Each of a pool robot's two filter baskets is lifted by a bow that also locks it in. Datum: x from the robot's middle, y outward, z from the ground, mm.

- Pivots: 5.8 mm pins on the basket, y 97, z 213.5, from x ±116.7 to ±121.1. Swing 122°.
- Shut, it lies flush in the robot's cover: at the middle an ellipse of half axes 168 (y) and 110.5 (z) about z 140. Opening: x ±129.2, y 87 outward, down to z 168. A ledge lies 5.15 under the skin.
- Inside it sits a lid, x ±116.5, front y 148, its top rounded at radius 58.5 about the pivot.
- Shut, it must hold the basket down under the cover's edge at y 87; open, release it.
- It carries a latch at z 185.5: two 3.5 mm pegs 24 apart, and a leg 16 wide.
- 30 N at the grip. Sun, chlorine. 10,000 a year.

Locking costs no extra piece if the bow is a lever. Behind each pivot the arm runs on into a rounded tail at y 82, z 221. With the bow shut, the tails lie under the cover's edge; as the grip comes up they swing down and free the basket.

The grip is 5 mm thick and so rests 0.15 mm above the ledge. The arms keep that depth only in their rim and are hollowed to a 3 mm skin, which avoids thick lumps. A cheek up to 4 mm thick on each arm's inner side carries eye and tail. Half the load on one pin gives 15 / (5.8 x 3.3) = 0.8 MPa.

Towards the lid's rounded top the gap is 0.4 mm, so the bow swings past it. A thin tongue runs on under the cover and shuts the recess behind each arm. Two holes and a notch take the latch.

ASA suits the sun. It is injection-moulded, with a slide each side for eye and tail.

The part in CadQuery (millimetres):

```python
"""The bow, here called bail; the robot's cover is the hood, and the latch the catch.
It is modelled in the brief's datum, but the result has its origin on the grip's outer face, at x 0, y 153.1, z 185.5: z points out of the skin, along the mould's pull, and y down the grip."""

import math
import cadquery as cq

WALL = 3  # skin of the hood and of the bail's arms
DRAFT, LEAST_DRAFT = 0.75, 0.6
HOOD_TOP = 250.5
HOOD_HALF = 168
HOOD_CENTRE_Z = 140
HOOD_CROWN = [(0, 0), (60, 1.7), (116, 6.5), (135, 9.5), (150, 15), (161, 23), (168, 33), (171.5, 43), (173.5, 55)]  # x, fall
HOOD_END_FALL = 0.4  # share of the fall at front and rear
LID_R = 58.5
LID_FRONT = 148
BAIL_X, BAIL_Y, BAIL_Z, BAIL_END_R, BAIL_LOW = (116.7, 128.5), 97, 213.5, 8, 169
BAIL_GRIP_T, BAIL_GRIP_Y = 5, 140
BAIL_TAIL, BAIL_PIN_D = (82, 221, 3.5), 6  # the tail locks under the hood: y, z, radius
CATCH_Z = 185.5
CATCH_PEG_X = 12
CATCH_PEG_D = 3.5
CATCH_LEG_W = 16
STAKE_D = 5.2
GAP, CLOSE_GAP = 0.7, 0.4  # round lids and bails, and between them
LEDGE_GAP = 0.15
HULL_X = 167.6


def tan(degrees):
    return math.tan(math.radians(degrees))


def post(d, start, end, draft=DRAFT):
    """A round boss or core pin along z: d across at start, and slimmer by its draft towards end."""
    slim = d / 2 - abs(end - start) * tan(draft)
    return (
        cq.Workplane("XZ")
        .polyline([(0, start), (d / 2, start), (slim, end), (0, end)])
        .close()
        .revolve(360, (0, 0), (0, 1))
    )


def pad(x0, x1, y0, y1, start, end, draft=DRAFT, plane="XY"):
    """A rectangular rib, lug or pocket along the plane's z: of full size at start, and slimmer by its draft towards end."""
    return (
        cq.Workplane(plane)
        .workplane(offset=start)
        .moveTo((x0 + x1) / 2, (y0 + y1) / 2)
        .rect(x1 - x0, y1 - y0)
        .extrude(end - start, taper=draft)
    )


def in_frame(frame, body):
    """The body as a piece of its own, with the axes of its mould."""
    return cq.Workplane(obj=body.val().moved(cq.Location(frame).inverse))


def dome(depth=0):
    """The hood's outer body, or what lies deeper than depth under its skin."""
    crown = cq.Edge.makeSpline(
        [cq.Vector(x, fall, 0) for x, fall in HOOD_CROWN],
        tangents=[cq.Vector(1, 0, 0), cq.Vector(0.12, 1, 0)],
    )
    rows = []
    for share in (0.18, 0.35, 0.5, 0.62, 0.71, 0.78, 0.84, 0.88, 0.92, 0.96, 1):
        at, way = crown.positionAt(share), crown.tangentAt(share)
        slope = HOOD_END_FALL * way.y / way.x
        rows.append((at.x - depth * way.y, HOOD_HALF - HOOD_END_FALL * at.y + depth * (slope * way.y - math.hypot(1, slope)),
                     HOOD_TOP - HOOD_CENTRE_Z - at.y - depth * way.x))
    rows = [(-x, a, b) for x, a, b in rows[::-1]] + [(0, HOOD_HALF - depth, HOOD_TOP - HOOD_CENTRE_Z - depth)] + rows
    sections = [cq.Workplane("YZ", origin=(x, 0, HOOD_CENTRE_Z)).ellipse(a, b).val() for x, a, b in rows]
    return cq.Workplane(obj=cq.Solid.makeLoft(sections))


def lid_zone(x, r):
    """Between the bail's arms, as far as its grip sweeps."""
    return cq.Workplane("YZ").moveTo(BAIL_Y, BAIL_Z).circle(r).extrude(x, both=True)


def catch_plane():
    """Lies on the middle of the bail's band, with y running down the band."""
    a, b, z = HOOD_HALF, HOOD_TOP - HOOD_CENTRE_Z, CATCH_Z - HOOD_CENTRE_Z
    y = a * math.sqrt(1 - (z / b) ** 2)
    return cq.Plane((0, y, CATCH_Z), (1, 0, 0), (0, y / a ** 2, z / b ** 2))


inner = BAIL_X[0] + 60 * tan(LEAST_DRAFT)
lid = (
    lid_zone(BAIL_X[1], LID_R + CLOSE_GAP)
    .union(pad(-BAIL_X[1], BAIL_X[1], BAIL_Y, LID_FRONT + GAP, BAIL_LOW - 1, BAIL_Z, draft=0))
    .intersect(pad(-inner, inner, -100, 40, -60, 1, draft=LEAST_DRAFT, plane=catch_plane()))
)
bail = (
    pad(-HULL_X, HULL_X, BAIL_TAIL[0], 170, BAIL_LOW, HOOD_TOP + 1, draft=0)
    .intersect(pad(-BAIL_X[1], BAIL_X[1], -100, 40, 1, -60, draft=LEAST_DRAFT, plane=catch_plane()))
    .cut(lid)
    .intersect(dome())
    .cut(dome(BAIL_GRIP_T))
)

hollow = pad(2.4 - BAIL_X[1], BAIL_X[1] - 2.4, -61, 40, -60, 1, draft=LEAST_DRAFT, plane=catch_plane()).intersect(
    pad(-HULL_X, HULL_X, 0, BAIL_GRIP_Y, BAIL_LOW, HOOD_TOP, draft=0)
)
bail = bail.cut(dome(WALL).intersect(hollow))  # the arms are hollow inside the rim that lies on the hood's ledge
bail = bail.cut(
    pad(-HULL_X, HULL_X, 0, BAIL_Y - 4, BAIL_LOW, HOOD_TOP, draft=0).cut(dome(WALL + 2 * LEDGE_GAP))
)  # a tongue runs on under the hood and shuts the recess

cheek = (  # stiffens the arm and carries eye and tail
    cq.Workplane("YZ", origin=(BAIL_X[0], 0, 0))
    .polyline([(BAIL_Y - 3, BAIL_Z - 7.4), (124, 196), (147, BAIL_LOW + 3), (165, BAIL_LOW + 3), (165, 240), (BAIL_Y - 4, 240), (BAIL_Y - 4, BAIL_Z)])
    .close()
    .extrude(4.5)
    .moveTo(BAIL_Y, BAIL_Z)
    .circle(BAIL_END_R)
    .extrude(4.5)
    .polyline([(BAIL_Y - 2, BAIL_Z + 7), (BAIL_TAIL[0], BAIL_TAIL[1] + BAIL_TAIL[2] + 1), BAIL_TAIL[:2], (BAIL_TAIL[0] - 2, BAIL_TAIL[1] - 2.8), (BAIL_Y - 4.5, BAIL_Z - 6)])
    .close()
    .extrude(4.5)
    .moveTo(*BAIL_TAIL[:2])
    .circle(BAIL_TAIL[2] - 0.1)
    .extrude(4.5)
    .intersect(pad(BAIL_X[0] + 0.05, BAIL_X[0] + 4, -100, 40, 0, -60, draft=LEAST_DRAFT, plane=catch_plane()))
    .intersect(dome(WALL / 2))
)
bail = bail.union(cheek).union(cheek.mirror("YZ"))

pin = cq.Workplane("YZ").moveTo(BAIL_Y, BAIL_Z).circle(BAIL_PIN_D / 2).extrude(BAIL_X[1], both=True)
bail = bail.cut(pin)

peg = post(CATCH_PEG_D + 0.1, -WALL, 1, 0).union(post(STAKE_D + 0.8, -2 * WALL, -WALL)).val()
pegs = (
    cq.Workplane(catch_plane())
    .pushPoints([(CATCH_PEG_X, 1), (-CATCH_PEG_X, 1)])
    .eachpoint(lambda loc: peg.moved(loc), True)
)
bail = bail.cut(pegs)
bail = bail.cut(
    pad(-CATCH_LEG_W / 2 - 0.8, CATCH_LEG_W / 2 + 0.8, 140, 175, BAIL_LOW - 1, BAIL_LOW + 5.6, draft=2)
)  # for the catch's leg

result = in_frame(catch_plane(), bail)
```
